On the steel deck of a small indoor robot, a 24 V lead comes up through a hole and is spliced to another that runs to a plug; this box covers the splice. Take the centre of the 9 mm deck hole as datum. A rubber grommet in it stands 1.5 mm proud and is 12 mm across. Two M3 threads lie 11.5 mm to either side of it. The 3 mm outgoing lead leaves at right angles to the line of the threads, through a second grommet for a 9 mm hole, centred 14 mm above the deck because moving cables sweep overhead, the lowest about 45 mm above the deck. Keep within 28 mm along the lead and 34 mm across it. There's no load beyond a knock or a tug on the lead. 20 a year.

The box needs room for a splice, a low outlet and two screws, all inside 28 × 34 mm. I mill it from 6061 as a block of 24 × 30 × 36 mm, open underneath, so that the deck closes it and no lid is needed. With the 3 mm screw heads on top it stands 39 mm high, about 6 mm under the moving cables.

The screws run down through the full height, outside the cavity. That fixes the cavity's width: 16 mm leaves 1.8 mm of metal between it and each 3.4 mm screw hole, and the same remains outside. Along the lead there are no screws, so the cavity can be 19 mm and the walls are 2.5 mm. It is 32 mm deep under a 4 mm roof, and its corners have a 4.5 mm radius for a cutter that reaches that far. The 9 mm outlet goes through one wall only, 14 mm up. Its grommet has a 5 mm bore and can't grip the 3 mm lead, so by itself it would let a tug go straight to the splice. I therefore put a 12 mm nylon washer with a 4.3 mm bore on the lead just inside the grommet, and a 2.5 mm cable tie is drawn tight round the lead behind it, with a little slack left toward the splice, before the box is screwed down. The tie alone is about 7 mm across, and could follow the grommet out through the 9 mm hole; the washer can't. Its top is 20 mm above the deck, which leaves 12 mm under the roof for the splice.

The part in CadQuery (millimetres):

```python
"""Junction box."""

import cadquery as cq

CLEAR = {2.5: 2.9, 3: 3.4, 4: 4.5, 5: 5.5, 6: 6.6}

BOX_SIZE = (24, 30, 36)
BOX_ROOM, BOX_ROOF, BOX_OUTLET = (19, 16, 4.5), 4, 14
BOX_SCREWS = [(0, -11.5), (0, 11.5)]
CABLE_HOLE = 9

part = cq.Workplane("XY").box(*BOX_SIZE, centered=(True, True, False)).edges("|Z").fillet(1)

# room for the splices, and for the washer and tie that hold the lead
length, width, corner = BOX_ROOM
room = (
    cq.Workplane("XY")
    .box(length, width, BOX_SIZE[2] - BOX_ROOF, centered=(True, True, False))
    .edges("|Z")
    .fillet(corner)
)

# low, well under the moving cables overhead
outlet = (
    cq.Workplane("YZ", origin=(BOX_SIZE[0] / 2, 0, BOX_OUTLET))
    .circle(CABLE_HOLE / 2)
    .extrude(-5)
)

result = (
    part.cut(room)
    .cut(outlet)
    .faces(">Z")
    .workplane(origin=(0, 0, BOX_SIZE[2]))
    .pushPoints(BOX_SCREWS)
    .hole(CLEAR[3])
)
```
